- The top bearing plate of a paper cup dispenser. Six cams round the cup's way turn together and release one cup per turn.
- Datum: the cup's axis. Cups have a 90 mm rim, and the way above and below is 96 mm wide.
- Cam axes: every 60° on a 63 mm radius, the first at 0°. Five cams have 7.7 mm plastic stubs that enter 3 mm from below.
- The first cam is driven by a gear motor on top: 7 mm pilot, two M3 threads 8.5 mm either side, peak torque 1 N m. Only 0.5 mm is free under the plate for screw heads.
- Four spacers with M4 screws stand at (±70, ±38) mm.
- A reed switch on top senses a magnet in the cam at 180°, through the plate.
- Room: 12 mm posts at (±85, ±52) mm.
- Dry, near food. 300 a year.

The reed switch rules out ordinary steel, which would draw the magnet's field aside. Aluminium 6061 lets it through, and anodising keeps the plate clean near food. The plate is laser-cut, and the five stub holes and the motor's pilot hole are then reamed to 8 mm, because a cut edge is too rough for a bearing.

It is 6 mm thick, so the stubs run on 3 mm and never come out at the top. The middle has the 96 mm hole for the cups, and 11 mm of metal remains between it and each bearing hole.

The width of 156 mm leaves just over 1 mm to the posts at each side. The other way it measures 140 mm, with 22 mm corners.

The motor's two screws come from below, where their heads would foul the cam, so they are countersunk. At 1 N m they carry 1 / 0.017 = 59 N each.

CAD program (CadQuery, mm):

```python
"""Cam plate."""

import math
import cadquery as cq

CHUTE_D = 96
CAM_SPACERS = [(i * 70, j * 38) for i in (-1, 1) for j in (-1, 1)]
CAM_TEETH = 18
RING_TEETH = 108
CAM_PLATE_T = 6
JOURNAL = 8
CAM_R = (CAM_TEETH + RING_TEETH) / 2
CAM_SPOTS = [(CAM_R * math.cos(k * math.pi / 3), CAM_R * math.sin(k * math.pi / 3)) for k in range(6)]
SMALL_MOTOR_HOLE = 8.5
CLEAR = {3: 3.4, 4: 4.5, 5: 5.5, 6: 6.6, 8: 9}
SINK = {3: 6.8, 4: 9.1, 5: 11.3}
RELEASE_SCREWS = [(CAM_R, j * SMALL_MOTOR_HOLE) for j in (-1, 1)]


blank = (
    cq.Workplane("XY")
    .rect(156, 140)
    .extrude(CAM_PLATE_T)
    .edges("|Z")
    .fillet(22)
    .faces(">Z")
    .workplane(origin=(0, 0, 0))
    .hole(CHUTE_D)
    .pushPoints(CAM_SPOTS)
    .hole(JOURNAL)
    .pushPoints(CAM_SPACERS)
    .hole(CLEAR[4])
)

result = (
    blank.faces("<Z")
    .workplane(origin=(0, 0, 0))
    .pushPoints(RELEASE_SCREWS)
    .cskHole(CLEAR[3], SINK[3], 90)
)
```
